- A robot's shoulder servo has no lugs. This piece holds it against the torso's side wall from within, and backs it when the robot falls on that shoulder.
- Datum: centre of the case's bottom face; y back, z up, x toward the side wall.
- Servo: bottom 11.8 (y) x 22.8 (z), edges chamfered 0.6; case 24 deep, with a rib 0.3 high across each end.
- Side wall: 1 mm thick, outer face at x 25, with Ø2.2 holes at (y, z) = (-3, 13.6) and (3, -13.6).
- Room: walls at y ±6; 4 mm of depth behind the servo, as a harness passes there; z ±18.
- Load: 200 N from the servo in a fall, on its output axis at (y, z) = (0, 5.5).
- Classroom use; 1,000 a year.

With holes in the wall just beyond both ends of the servo, a flat bar across its bottom and two long M2 screws from outside are enough. The screws run past the case's end ribs with 0.9 mm to spare.

The bar is laser-cut from 2 mm 5052-H32, 11.6 x 33. The width leaves 0.2 to the wall on either side, and the length leaves 2.9 from a screw's centre to the end. Both holes are tapped M2, so no nut has to be held in the narrow space. Two millimetres give five turns of thread. M2 x 28 screws come 1 mm through, which keeps bar and tips within 3 of the 4 mm.

In a fall the load comes in 5.5 above the case's middle, so the upper screw takes 200 x (13.6 + 5.5) / 27.2 = 140 N, and the lower one 60 N. The case bears up to 2.8 mm from the upper one, so the bar sees 140 x 2.8 / (11.6 x 2² / 6) = 51 MPa. In 1 mm sheet that would be 203 MPa, above the 193 MPa or so at which 5052-H32 yields, with half the thread.

The part in CadQuery (millimetres):

```python
"""Shoulder retainer. Bears on a shoulder servo's bottom, and takes a fall on that shoulder.
The origin is the bar's centre, which lies at x = -1 from the centre of the case's bottom face."""

import cadquery as cq

TAPPED = 2.0
PLAY = 0.1
SERVO_W = 11.8
SERVO_L = 22.8
SERVO_END = SERVO_W / 2                 # output axis to the near end
SERVO_SHIFT = SERVO_L / 2 - SERVO_END   # output axis to the middle of the case
SHOULDER_Y = -1.5
SHOULDER_Z = 59.5
SHOULDER_MID = SHOULDER_Z - SERVO_SHIFT
RETAINER = (SERVO_W - 2 * PLAY, 33.0)
RETAINER_T = 2.0
RETAINER_SCREWS = [(SHOULDER_Y + k * 3.0, SHOULDER_MID - k * 13.6) for k in (-1, 1)]


def at_x(x):
    """Workplane (y, z) at x, facing +x."""
    return cq.Workplane("YZ", origin=(x, 0, 0))


result = (
    at_x(-RETAINER_T / 2)
    .rect(*RETAINER)
    .extrude(RETAINER_T)
    .edges("|X")
    .fillet(1.5)
    .cut(
        at_x(-RETAINER_T / 2)
        .pushPoints([(y - SHOULDER_Y, z - SHOULDER_MID) for y, z in RETAINER_SCREWS])
        .circle(TAPPED / 2)
        .extrude(RETAINER_T)
    )
)
```
